Two upright plates, inner faces 20 mm apart, guard a 19 mm camera in the nose of a quadcopter and hold its soft side mounts; that makes 6,000 a year, at low cost, for a bench-fitting issue whose shape will later fly in stronger laminate. Seen from the side, with y towards the tail from the board stack and heights from the floor plate's underside, the floor is 2.5 mm thick and ends in front at y = -81, the roof spans 32.5 to 34.5 and ends at y = -76.5 where it meets the plates, both with slots 2.2 wide, 6.6 long at y = -65 and 7.1 long at y = -43, and 30 mm standoffs clamp them together at y = -53 and -27.5. The camera, 15 g and 19 mm high and deep, tilts up to 20° about an axis between y = -73 and -66 at a height of 17, pulls with about 1 N, and must be shielded from nose-first knocks.

The plate is a closed ring round the side mount, since an open hook would spread in a knock. Its bow reaches y = -89.5. The camera's body ends near -82.5 when level and -85.2 at full tilt, so the plate meets a flat obstacle at least 4 mm earlier.

Two tabs above and two below sit in the slots. The shoulders between them are 30.1 apart, 0.1 more than the standoffs, so tightening the standoffs clamps the plate without play. Reliefs of 1.8 mm beside the tabs let the shoulders seat, and they reduce the lower rail from 4.05 to 3.55 mm.

Two 3.2 mm holes, low in front and high behind, take ties that hold the pair 20 mm apart. The outline has no handed feature, so one piece serves both sides.

It is routed from 2 mm phenolic laminate, which is cheap and fits the slots. In a crash the bow would be near that material's limit, so this issue stays on the bench.

The part in FreeCAD (millimetres):

```python
"""Camera plate. A closed ring round the camera mount; its rails run on to the rear tabs.

Drawn in side view: x here is the brief's y, and y here is the height over the floor plate's underside.
"""

import math

import FreeCAD as App
import Part
from FreeCAD import Vector

BOTTOM_T = 2.5
PLATE_T = 2
BRACE_T = 2
SMALL_R = 1
CORNER_R = 2
LARGE_R = 3
HEAD_H = 1.65
M3_HOLE = 3.2
LONG_STANDOFF = 30
Z_BRACE = HEAD_H
Z_BOTTOM = Z_BRACE + BRACE_T
Z_ARMS = Z_BOTTOM + BOTTOM_T
Z_TOP = Z_ARMS + LONG_STANDOFF
Z_ROOF = Z_TOP + PLATE_T
NOSE_TIP = -76.5
CHIN = -81
CAGE_H = Z_ROOF - Z_BOTTOM
TABS = [(-65, 6.5), (-43, 7)]  # centre, length
TAB_PLAY = 0.05
TAB_LEAD = 0.4
RELIEF_D, RELIEF_AT = 1.8, (0.8, 0.4)  # centre of a tab's relief, from its flank and from the shoulder
SHOULDER_PINCH = 0.05  # each shoulder stands this proud of the standoffs, so that their screws clamp the cage
SHOULDERS = (BOTTOM_T - SHOULDER_PINCH, CAGE_H - PLATE_T + SHOULDER_PINCH)
CHIN_TIE, TIE_EYE = (-85.3, 4), 3.5
UPPER_TIE = (-48.8, 28.5)  # a hex key passes behind the first standoff
BOW, BOW_TOP, BOW_R = (-89.5, 20), -80, 25
OPENING_FRONT, OPENING_BACK, OPENING_LOW, OPENING_HIGH = (-81.7, -79.5), -56, 6.5, 28.2
PILLAR_BACK, GUSSET_LOW, GUSSET_BACK = -50, 22.5, -43.5  # the pillar that closes the opening
CHEEK_KNEE = 19


def rounded(corners):
    """A face within straight edges; each corner is (x, y, radius)."""
    points = [Vector(x, y, 0) for x, y, _ in corners]
    edges, ends = [], []
    for i, (_, _, radius) in enumerate(corners):
        corner = points[i]
        if not radius:
            ends.append((corner, corner))
            continue
        back = (points[i - 1] - corner).normalize()
        ahead = (points[(i + 1) % len(points)] - corner).normalize()
        half = back.getAngle(ahead) / 2
        reach = radius / math.tan(half)
        start, stop = corner + back * reach, corner + ahead * reach
        middle = corner + (back + ahead).normalize() * (radius / math.sin(half) - radius)
        edges.append(Part.Arc(start, middle, stop).toShape())
        ends.append((start, stop))
    for i in range(len(ends)):
        edges.append(Part.LineSegment(ends[i - 1][1], ends[i][0]).toShape())
    return Part.Face(Part.Wire(Part.sortEdges(edges)[0]))


def cage_opening():
    """The opening that the soft side mount is pressed into."""
    (knee, brow), back, low, high = OPENING_FRONT, OPENING_BACK, OPENING_LOW, OPENING_HIGH
    return rounded([(y, z, CORNER_R) for y, z in ((back, low), (back, high), (brow, high), (knee, CHEEK_KNEE), (knee, low))])


(floor, ceiling), seat = SHOULDERS, NOSE_TIP - TAB_PLAY
chin, end = CHIN_TIE[1] - TIE_EYE, TABS[1][0] + TABS[1][1] / 2
aside, off = RELIEF_AT
flanks = [y + way * (length / 2 + aside) for y, length in TABS for way in (-1, 1)][:-1]
up = Vector(0, 0, PLATE_T)

plate = rounded([
    (end, floor, 0), (end, OPENING_LOW, CORNER_R), (PILLAR_BACK, OPENING_LOW, CORNER_R), (PILLAR_BACK, GUSSET_LOW, LARGE_R),
    (GUSSET_BACK, OPENING_HIGH, LARGE_R), (end, OPENING_HIGH, CORNER_R),
    (end, ceiling, 0), (seat, ceiling, 0), (seat, CAGE_H, TAB_LEAD), (BOW_TOP, CAGE_H, CORNER_R), (*BOW, BOW_R),
    (BOW[0], chin, TIE_EYE), (CHIN_TIE[0] + SMALL_R, chin, LARGE_R), (CHIN - TAB_LEAD, floor, SMALL_R),
]).extrude(up)

tabs = []
tab_h = BOTTOM_T + SMALL_R
for y, length in TABS:
    left, right = y - length / 2, y + length / 2
    for low in (0, CAGE_H - tab_h):
        tabs.append(rounded([
            (left, low, TAB_LEAD), (right, low, TAB_LEAD),
            (right, low + tab_h, TAB_LEAD), (left, low + tab_h, TAB_LEAD),
        ]).extrude(up))
plate = plate.multiFuse(tabs).removeSplitter()

# reliefs let the shoulders seat
reliefs = [(y, z) for y in flanks for z in (floor - off, ceiling + off)] + [(seat + aside, ceiling + off)]
cuts = [Part.makeCylinder(RELIEF_D / 2, PLATE_T, Vector(y, z, 0)) for y, z in reliefs]
cuts.append(cage_opening().extrude(up))
cuts += [Part.makeCylinder(M3_HOLE / 2, PLATE_T, Vector(y, z, 0)) for y, z in (CHIN_TIE, UPPER_TIE)]

result = plate.cut(cuts).removeSplitter()
Part.show(result)
```
